So that a pipette's volume can't shift by accident, a sliding ring must hold its thumbwheel at any of 50 ticks and let it go when the thumb slides the ring down. From the lower end of the wheel's drum, which is 17.5 mm across with 50 ribs 0.55 mm deep, a 14.2 mm hub runs down to a bulkhead at 10.8 mm and carries an O-ring of 1 mm cord and 15 mm outer diameter at 5.5 mm; the housing's bore round it is 20.0 mm, narrowing to 19.8 mm at the bulkhead, with a keyway at least 2.0 mm wide reaching 10.8 mm from the axis, and two side openings for the thumb. Both positions must be felt, at an estimated 6 N to change over; the ring sees 121 °C steam and ethanol, and 10,000 are made a year.

To hold the wheel at any of its 50 ticks, the ring has internal teeth that match the 50 ribs. They overlap the drum by 2 mm, and their first 0.9 mm is pointed to find the grooves. A slide of 2.5 mm frees them with 0.5 mm to spare. A step inside the ring meets the drum's end when locked, and the ring's lower end meets the bulkhead when free.

A key 1.8 wide, reaching 10.7 mm from the axis, stops the ring turning in the housing.

The wheel's O-ring also serves as the detent. The bore is 14.8 mm at both resting places, which squeezes the cord 0.1 mm, and 14.5 mm at a ridge midway, which squeezes it 0.25 mm. The O-ring then runs down the ridge's slope into either position.

Moulded PP bears the steam and ethanol. The bore widens both ways from the ridge, so two cores meet there without an undercut. A raised bead at the top gives the thumb an edge, with two shallow grooves below.

The model, in FreeCAD:

```python
"""Lock ring.

z runs down from the ring's upper end, which lies 4.7 mm above the lower end of the wheel's drum when locked.
DRUM_END, FRICTION_AT and LOCK_TOP count down from a point on the axis 24.9 mm above that end of the drum.
"""

import math
import FreeCAD as App
import Part
from FreeCAD import Vector

PLAY = 0.2
LOCK_TRAVEL = 2.5
KEY_W, KEY_R = 1.8, 10.7
WHEEL_D = 17.5
WHEEL_RIBS = 50
RIB_DEPTH = 0.55
DRUM_END = 24.9
FRICTION_AT = 30.4
LOCK_BORE = 14.8
LOCK_RIDGE = 14.5
LOCK_TOP, LOCK_L, LOCK_D, BEAD_D, BEAD_L = 20.2, 13, 19.3, 19.8, 2.7


def spin(outline):
    """Revolves a closed outline of (station, diameter) corners about z."""
    points = [Vector(d / 2, 0, s) for s, d in outline]
    return Part.Face(Part.makePolygon(points + points[:1])).revolve(Vector(0, 0, 0), Vector(0, 0, 1), 360)


def solid(*corners):
    """Closes a run of corners on the axis."""
    return [(corners[0][0], 0), *corners, (corners[-1][0], 0)]


def polar(r, degrees, z):
    return Vector(r * math.cos(math.radians(degrees)), r * math.sin(math.radians(degrees)), z)


def ribbed(d, z, depth=RIB_DEPTH, crest=0.15):
    """The outline of the thumbwheel's ribs, one to each tick of the counter."""
    step = 360 / WHEEL_RIBS
    points = [polar(d / 2 - depth * low, (k + part) * step, z) for k in range(WHEEL_RIBS) for part, low in ((-crest, 0), (crest, 0), (0.42, 1), (0.58, 1))]
    return Part.makePolygon(points + points[:1])


step, ridge = DRUM_END - LOCK_TOP, FRICTION_AT - LOCK_TOP - LOCK_TRAVEL / 2
flank = [(0.65, LOCK_RIDGE + 0.06), (LOCK_TRAVEL / 2, LOCK_BORE), (LOCK_TRAVEL / 2 + 0.3, LOCK_BORE + 0.08)]  # the friction ring runs down it into either position

# half section in the YZ plane, with the bead and two round grooves
r = LOCK_D / 2
edges = [Part.Arc(Vector(0, r, 0), Vector(0, BEAD_D / 2, BEAD_L / 2), Vector(0, r, BEAD_L)).toShape()]
last = Vector(0, r, BEAD_L)
half = math.sqrt(0.8 ** 2 - 0.5 ** 2)
for z in (5.2, 7.5):
    low, high = Vector(0, r, z - half), Vector(0, r, z + half)
    edges.append(Part.LineSegment(last, low).toShape())
    edges.append(Part.Arc(low, Vector(0, r + 0.5 - 0.8, z), high).toShape())
    last = high
for point in (Vector(0, r, LOCK_L - 0.4), Vector(0, r - 0.4, LOCK_L), Vector(0, 0, LOCK_L), Vector(0, 0, 0), Vector(0, r, 0)):
    edges.append(Part.LineSegment(last, point).toShape())
    last = point
ring = Part.Face(Part.Wire(edges)).revolve(Vector(0, 0, 0), Vector(0, 0, 1), 360)

key = Part.makeBox(KEY_W, KEY_R - (r - 0.6), LOCK_L - BEAD_L - 0.5, Vector(-KEY_W / 2, r - 0.6, BEAD_L))
ring = ring.fuse(key)

ring = ring.cut(spin(solid((0, WHEEL_D + 0.3), (BEAD_L, WHEEL_D + 0.25), (BEAD_L, LOCK_BORE + 0.14), (step, LOCK_BORE + 0.14), *[(ridge - x, d) for x, d in flank[::-1]], (ridge, LOCK_RIDGE),
                           *[(ridge + x, d) for x, d in flank], (LOCK_L - 0.3, LOCK_BORE + 0.13), (LOCK_L, LOCK_BORE + 0.6))))

teeth = ribbed(WHEEL_D + PLAY, BEAD_L + 0.9)  # pointed ends find the wheel's grooves
ring = ring.cut(Part.makeLoft([ribbed(WHEEL_D + PLAY, BEAD_L, 0.05, 0.38), teeth], True, True))
ring = ring.cut(Part.Face(teeth).extrude(Vector(0, 0, step - BEAD_L - 0.9)))

result = ring
Part.show(result)
```
